Please design the foot of our floor-mounted balance arm. A steel column pipe, 245 mm outside and 233 mm inside, stands upright on its centre. Four 6 mm gussets run out along the diagonals to 480 mm from the centre. Below are grout and concrete, with eight M20 anchor studs on a 720 mm square: one at each corner and one at the middle of each side.

The arm tips the column with up to 12 kN·m in any direction and weighs about 10 kN with its load. The fitter must be able to bring the column plumb on an uneven floor before the grout goes in; M16 set screws are in stock. Water must be able to leave the pipe. The footing may take 900 x 900 mm. We need 60 a year.

The tipping moment sets the thickness. Six of the eight studs stand 360 mm from the tipping axis, so a stud at the middle of a side pulls 12 x 0.36 / (6 x 0.36²) = 5.6 kN. It sits 237 mm from the pipe. Over a strip as wide as the pipe, 20 mm of steel bends at 81 MPa, where 12 mm would reach 226 MPa, almost the yield of S235.

The plate is laser-cut, 800 mm square with 30 mm corners, which leaves 40 mm outside the studs' centres. The eight holes are 24 mm, to allow for studs that stand a little off. Four M16 threads at 360 x 270 mm from the centre take the jacking screws, near the corners, where they level best. The 220 mm opening leaves 6.5 mm of plate inside the pipe's bore, but it can't drain the pipe: the grout closes it from below, and water would stay inside. The pipe's designer is therefore asked for a 12 mm drain hole through the pipe's wall, midway between two gussets, with its lower edge 10 mm above the plate, clear of the weld. Grout poured through a hose from the top of the pipe fills the opening and the pipe's foot up to that edge, so that no water stands below the hole. The pipe doesn't have this hole yet, and the foot must not be made before it does.

CAD program (CadQuery, mm):

```python
"""Base plate."""

import cadquery as cq


def grid(xs, ys):
    return [(x, y) for x in xs for y in ys]


def both(v):
    return -v, v


BASE_SIDE, BASE_T, BASE_CORNER, BASE_OPENING, ANCHOR_AT = 800, 20, 30, 220, 360  # grout fills the opening; the pipe needs a drain hole through its wall
ANCHORS = [p for p in grid((-ANCHOR_AT, 0, ANCHOR_AT), (-ANCHOR_AT, 0, ANCHOR_AT)) if p != (0, 0)]
LEVELLING_SCREWS = grid(both(ANCHOR_AT), both(270))  # they jack the column plumb before the base is grouted

plate = (
    cq.Workplane("XY")
    .rect(BASE_SIDE, BASE_SIDE)
    .extrude(BASE_T)
    .edges("|Z")
    .fillet(BASE_CORNER)
    .faces(">Z")
    .workplane()
    .hole(BASE_OPENING)
    .pushPoints(ANCHORS)
    .hole(24)
    .pushPoints(LEVELLING_SCREWS)
    .hole(16)
)

result = plate
```
